Condensate from a refrigerated centrifuge must not reach the bench. This part catches it under the cabinet, and the user pulls it out by hand from the front to empty it. It should hold about 0.1 litre.

Heights are from the bench, depths from the cabinet's front face, widths from the tray's centre line.
- Two fixed rails run from 14 to 150 mm deep. Their upright faces are 110 mm apart. Ledges 4 mm wide stick inwards from them, with tops 11 mm high. The rails' front ends are square. The tray must come to a stop when it is pushed home.
- A drain elbow ends 16 mm high, 19 mm to the left and 26 mm deep.
- A cold pipe drips 44.4 mm to the right and 35.7 mm deep, through a 14 mm hole centred there in the cabinet's floor. The floor's underside is 20 mm high.
- The cabinet's lower front edge is 18 mm high. Behind the rails there is room to 200 mm deep.

The liquid is water with some 70% ethanol. Quantity: 1,500 a year.

Pan, sliding rim and grip come out of one mould in polypropylene, which stands water and ethanol.

The rim is 109.2 mm wide, 0.8 mm less than the space between the rails, and slides on their ledges. The pan hanging from it is 100 mm wide, so it passes between the ledges with 1 mm a side. It is 10 mm deep overall and stays 3 mm above the bench.

Inside, the pan measures 96 × 134 × 8 mm, which holds about 0.1 litre. It begins 9 mm behind the front face and reaches 48 mm to each side, so the elbow and the middle of the pipe's hole are over it. The hole's right edge is not: it reaches 44.4 + 7 = 51.4 mm, so drops from there land up to 3.4 mm outside the pan, on the flat rim, and can run off to the bench. Before the tray is made, the rim needs a bead 1 mm wide and 1.5 mm high along its right edge, from the grip to the back, to turn them into the pan.

The grip is 120 mm wide, so it meets each rail's end over 4 mm, short of its rounded corner, and stops the tray. It stands 16 mm out of the cabinet and has a 3 mm lip for a finger. Walls and floor are 2 mm thick, and the sides have 3° of draft to leave the mould.

The part in FreeCAD (millimetres):

```python
"""Tray. z = 0 is the top of the rim, 13 mm above the bench; y = 0 is the cabinet's front face, and y grows to the rear."""

import math

import FreeCAD as App
import Part
from FreeCAD import Vector

TRAY = (100, 148, 10)
TRAY_RIM = 110
TRAY_GRIP = 16
RAIL_Y = 14
TAPER = 3


def corners(width, length, y, r):
    """Centres of the corner arcs of a rounded rectangle centred on (0, y)."""
    dx, dy = width / 2 - r, length / 2 - r
    return [(dx, y - dy), (dx, y + dy), (-dx, y + dy), (-dx, y - dy)]


def outline(centres, r, z):
    """Closed wire of equal arcs, counterclockwise from the lower right, joined by lines."""
    sweep = 360 / len(centres)
    arcs = [
        Part.makeCircle(r, Vector(x, y, z), Vector(0, 0, 1), i * sweep - 90, (i + 1) * sweep - 90)
        for i, (x, y) in enumerate(centres)
    ]
    edges = []
    for i, arc in enumerate(arcs):
        following = arcs[(i + 1) % len(arcs)]
        edges += [arc, Part.makeLine(arc.Vertexes[-1].Point, following.Vertexes[0].Point)]
    return Part.Wire(edges)


def plate(centres, r, amount):
    return Part.Face(outline(centres, r, 0)).extrude(Vector(0, 0, amount))


def tapered(centres, r, z, amount):
    """Solid that narrows from z to z + amount."""
    end_r = r - abs(amount) * math.tan(math.radians(TAPER))
    return Part.makeLoft([outline(centres, r, z), outline(centres, end_r, z + amount)], True, True)


w, length, h = TRAY
rim = plate(corners(TRAY_RIM - 0.8, length, length / 2, 2), 2, -2)
# the grip meets the rails' ends
grip = plate(corners(TRAY_RIM + 10, RAIL_Y + TRAY_GRIP, (RAIL_Y - TRAY_GRIP) / 2, 1), 1, -2)
tray = rim.fuse(grip).removeSplitter()

# lip for a finger
lip_x = (TRAY_RIM + 6) / 2 - 1
lip_y = 1.5 - TRAY_GRIP
lip = tapered([(lip_x, lip_y), (-lip_x, lip_y)], 1, 0, 3)
tray = tray.fuse(lip).removeSplitter()

tub, pocket = [
    tapered(
        corners(w - 2 * inset, length - 10 - 2 * inset, length / 2 + 2, 8 - inset),
        8 - inset,
        level,
        2 - h,
    )
    for inset, level in ((0, -2), (2, 0))
]
tray = tray.fuse(tub).removeSplitter().cut(pocket).removeSplitter()

tray = tray.makeFillet(3.5, [e for e in tray.Edges if e.BoundBox.ZMax < 0.1 - h])
tray = tray.makeFillet(
    1.5,
    [
        e
        for e in tray.Edges
        if abs(e.CenterOfMass.z - (2 - h)) < 0.1 and e.BoundBox.ZLength < 0.1
    ],
)

result = tray
Part.show(result)
```
